A carriage with a spindle and two servo drives runs along a tube cutting machine. Its hood keeps dust off the gears and hands away from them. This part forms the hood's two sides and top; flat end plates, 2 mm thick, follow its outline.

Datum: middle of the carriage plate's top face; x along the travel, y across.

- Plate edges at y ±467. End plates' inner faces at x ±148.
- Servo at y -306: 130 square up to 247 high, then 99 round up to 282.
- Bearing upright: 180 wide at its top, 307 high, about y 0.
- Cables enter the side at y +467, through a 50 hole at x 50, height 142.
- Service opening of at least 200 x 80 about x 0, y -30, with a screwed lid, 270 x 140.
- It rides at 100 m/min, so keep it light. 60 a year.

I fold the whole wrap from one 2 mm DC01 sheet, 296 long, with four bends. It weighs under 7 kg, and one piece means no seams along the top.

The sides stand at the plate's edges and rise 192. From there the sheet slopes inward to a flat top, 608 wide and 347 high. The slope passes the servo's round cap with about 10 mm to spare, and the top clears the bearing upright by 38. A square box would be wider at the top for nothing.

The flat top holds the service opening, 222 x 92, with four 5.4 mm holes for press-in M4 nuts round it. The lid's screws then need no loose nuts inside. The cable hole is 50 mm and takes a grommet. Opening and holes lie in the flat areas, clear of the bends.

The model, in build123d:

```python
"""Hood wrap."""

from collections import namedtuple
from functools import cache
from build123d import *

FORE, AFT, FAR, NEAR, UP, DOWN = (Vector(v) for v in ((1, 0, 0), (-1, 0, 0), (0, 1, 0), (0, -1, 0), (0, 0, 1), (0, 0, -1)))
CUT = Mode.SUBTRACT


def pair(half, middle=0):
    return middle - half, middle + half


def grid(xs, ys, zs):
    """All points with these coordinates; each is a number or several."""
    xs, ys, zs = (v if isinstance(v, (tuple, list)) else [v] for v in (xs, ys, zs))
    return [(x, y, z) for x in xs for y in ys for z in zs]


CLINCH_HOLE = 5.4
SHEET = 2
Guide = namedtuple("Guide", "width height screw sink sink_depth pitch block_width block_length top gap across along thread depth")
HG35 = Guide(34, 29, 8, 14, 12, 80, 100, 112, 48, 7.5, 82, 62, 10, 16)
BEAM_TOP = 800
SEAT_T = 10
SEAT_Z = BEAM_TOP + SEAT_T
CARRIAGE_X = 200
CARRIAGE_HALF = 467
CARRIAGE_T = 25
CARRIAGE_Z = SEAT_Z + HG35.top
CARRIAGE_TOP = CARRIAGE_Z + CARRIAGE_T
HOOD_LENGTH, HOOD_SHOULDER, HOOD_HEIGHT, HOOD_TOP_HALF = 300, 192, 347, 304
HOOD = [(CARRIAGE_HALF, 0), (CARRIAGE_HALF, HOOD_SHOULDER), (HOOD_TOP_HALF, HOOD_HEIGHT), (-HOOD_TOP_HALF, HOOD_HEIGHT), (-CARRIAGE_HALF, HOOD_SHOULDER), (-CARRIAGE_HALF, 0)]
HOOD_HATCH, HOOD_HATCH_Y, HATCH_MARGIN = (270, 140), -30, 12
HOOD_PORT, PORT_D = (250, 1025), 50
DC01 = "steel DC01"
ORANGE = "#f08410 paint"
PIECES = {}


def listed(make, name, entry):
    make = cache(make)
    make.piece, PIECES[name] = name, entry
    return make


def title(make):
    return make.__name__.removeprefix("make_").replace("_", " ").capitalize()


def made(material, finish, **more):
    return lambda make: listed(make, title(make), {"folder": make.__name__.removeprefix("make_"), "material": material, "finish": finish, **more})


def aim(point, z, x=None):
    """The place at this point whose z axis, and x axis, point these ways."""
    return Plane(origin=point, x_dir=x, z_dir=z).location


def block(x0, x1, y0, y1, z0, z1, mode=Mode.ADD):
    with Locations(((x0 + x1) / 2, (y0 + y1) / 2, (z0 + z1) / 2)):
        Box(x1 - x0, y1 - y0, z1 - z0, mode=mode)


def boss(points, way, d, length, mode=Mode.ADD):
    with Locations(*(aim(p, way) for p in points)):
        Cylinder(d / 2, length, align=(Align.CENTER, Align.CENTER, Align.MIN), mode=mode)


def drill(points, way, d, depth):
    boss(points, way, d, depth, CUT)


def folded(points, t, r=None):
    """The section of a bent sheet: one face runs through the points, the metal lies to their left, r is the inner radius."""
    points = [Vector(p) for p in points]
    left = [UP.cross(b - a).normalized() for a, b in zip(points, points[1:])]
    other = [p + (m + n) * (t / (1 + m.dot(n))) for p, m, n in zip(points, left[:1] + left, left + left[-1:])]
    face = Face(Wire.make_polygon(points + other[::-1]))
    for p, q, m, n in zip(points[1:], other[1:], left, left[1:]):
        for corner, radius in zip((q, p) if m.cross(n).Z > 0 else (p, q), (r or t, (r or t) + t)):
            face = face.fillet_2d(radius, [face.vertices().sort_by_distance(corner)[0]])
    return face


def hatch_screws(size, at=(0, 0)):
    return [pair(s / 2 - HATCH_MARGIN, middle) for s, middle in zip(size, at)]


def hatch_opening(size, at):
    return [v for s, middle in zip(size, at) for v in pair(s / 2 - 2 * HATCH_MARGIN, middle)]


@made(DC01, ORANGE)
def make_hood_wrap():
    with BuildPart() as wrap:
        extrude(Plane.YZ * folded(HOOD, SHEET), HOOD_LENGTH / 2 - SHEET, both=True)
        block(*hatch_opening(HOOD_HATCH, (0, HOOD_HATCH_Y)), HOOD_HEIGHT - SHEET, HOOD_HEIGHT, CUT)
        drill(grid(*hatch_screws(HOOD_HATCH, (0, HOOD_HATCH_Y)), HOOD_HEIGHT), DOWN, CLINCH_HOLE, SHEET)
        drill([(HOOD_PORT[0] - CARRIAGE_X, CARRIAGE_HALF, HOOD_PORT[1] - CARRIAGE_TOP)], NEAR, PORT_D, SHEET)
    return wrap.part


result = make_hood_wrap()
```
